- Seals a cable connector to the housing of a servo motor.
- Both faces are flat metal, 40 mm square, with corners chamfered by 1 mm.
- Measured from the middle of the square: the housing has a 28 mm hole for the leads, and the connector a 25 mm one.
- Four M4 screws on a 30 mm square clamp the joint. Their threads in the housing are blind.
- Washdown outside, some gear oil, IP67. The housing gets hot in service.
- The connector turns in its own flange, so this joint stands still.
- 2,000 a year.

Two flat faces with no groove call for a flat gasket. An O-ring would need a groove machined into the pad, in the 5 mm between lead hole and screws.

FKM stands gear oil and heat. Sheet of 0.5 mm is enough for machined faces. Clamped to about 0.4, it keeps the connector from rocking on soft rubber.

The outline follows the 40 mm square, with 1 mm corners, so no gap stays open at the edge to hold dirt. The middle hole is 28, like the housing's, so no rubber hangs over the leads. Screw holes are 4.5. Between them and the middle hole lie 5 mm of unbroken rubber; water that creeps past a screw ends in a blind thread.

A steel-rule die cuts it in one stroke.

The part in build123d (millimetres):

```python
"""Connector gasket."""

import math
from build123d import *

PAD = 40
PAD_CORNER = 1
PAD_PITCH = 30
LEAD_HOLE = 28
M4_CLEAR = 4.5
GASKET_T = 0.5


def polar(r, degrees):
    return r * math.cos(math.radians(degrees)), r * math.sin(math.radians(degrees))


def circle_of(pcd, count, start=45):
    return [polar(pcd / 2, start + 360 * k / count) for k in range(count)]


def pad_outline():
    with BuildSketch() as sketch:
        Rectangle(PAD, PAD)
        chamfer(sketch.vertices(), PAD_CORNER)
    return sketch.sketch


PAD_SCREWS = circle_of(PAD_PITCH * math.sqrt(2), 4)

with BuildPart() as gasket:
    with BuildSketch():
        add(pad_outline())
        Circle(LEAD_HOLE / 2, mode=Mode.SUBTRACT)
        with Locations(PAD_SCREWS):
            Circle(M4_CLEAR / 2, mode=Mode.SUBTRACT)
    extrude(amount=GASKET_T)

result = gasket.part
```
